- Closes the gap between a drone's electronics deck and the cover that lowers over it, against rain and wash spray. There is no water pressure; the bay drains elsewhere.
- Common outline, from the deck's centre: corners at (±163, ±60), (±70, ±153), (±50, ±153) and (±22, ±143) mm, all rounded to R22.
- Deck: 3 mm thick, its edge 5 mm inside that outline all round.
- Cover: its rim ends 0.5 mm above the deck's underside. Its inner face is 2 mm inside the outline there, leaning inward by 2° as it rises.
- Arms: near the middle of each of the four slanting sides, the cover is cut open to its rim, 48 mm wide, to pass an arm. A 2 mm sill on the arm closes the cut, in line with the cover's wall and down to the same height. It comes down with the arm, after the seal is on, and stays when the cover comes off.
- The cover comes off upward for service and must go back on by hand. The seal stays on the deck.
- 200 a year.

The gap is 3.0 mm at the cover's rim and 2.9 mm at the deck's top, because the cover leans in. A soft ring has to fill it without making the cover hard to push down.

I use closed-cell foam, cut flat from 3 mm sheet so that it matches the deck's edge, and bond it there. The ring is 4.1 mm wide, so the cover, and the sills in line with it, squeeze it by 1.1 to 1.2 mm, or 27 to 29%. That leaves something over for a cover that isn't quite true to shape.

The inner edge follows the deck's outline exactly, which locates the ring for gluing. The outer edge is the common outline set 0.9 mm in, so the width stays even round the corners and through the shallow hollows in the sides. The cover is widest at its rim, but even there the foam stands out 1.1 mm under it. As drawn, the square rim lands on the foam's top edge and can drag it down instead of squeezing it, and so can the sills. Before the ring is made, its upper outer edge needs a bevel 1.5 mm wide and 1.5 mm high, cut with a tilted knife. The foam's top then starts 0.4 mm inside the rim's inner face, and 1 mm of its height keeps the full squeeze.

The model, in build123d:

```python
"""Canopy gasket."""

from build123d import *

LOWER_T = 3
CANOPY_QUARTER = [(163, 60), (70, 153), (50, 153), (22, 143)]
CANOPY_CORNER = 22
CANOPY_WALL = 2
GASKET_W, GASKET_GAP = 4.1, 3


def mirrored(quarter):
    """A whole outline from the points of its first quarter."""
    half = quarter + [(-x, y) for x, y in reversed(quarter)]
    return half + [(-x, -y) for x, y in half]


def canopy_plan(inset=0):
    with BuildSketch() as plan:
        Polygon(*mirrored(CANOPY_QUARTER), align=None)
        fillet(plan.vertices(), CANOPY_CORNER)
        if inset:
            offset(amount=-inset)
    return plan.sketch


with BuildPart() as gasket:
    with BuildSketch():
        add(canopy_plan(CANOPY_WALL + GASKET_GAP - GASKET_W))
        add(canopy_plan(CANOPY_WALL + GASKET_GAP), mode=Mode.SUBTRACT)
    extrude(amount=LOWER_T)

result = gasket.part
```
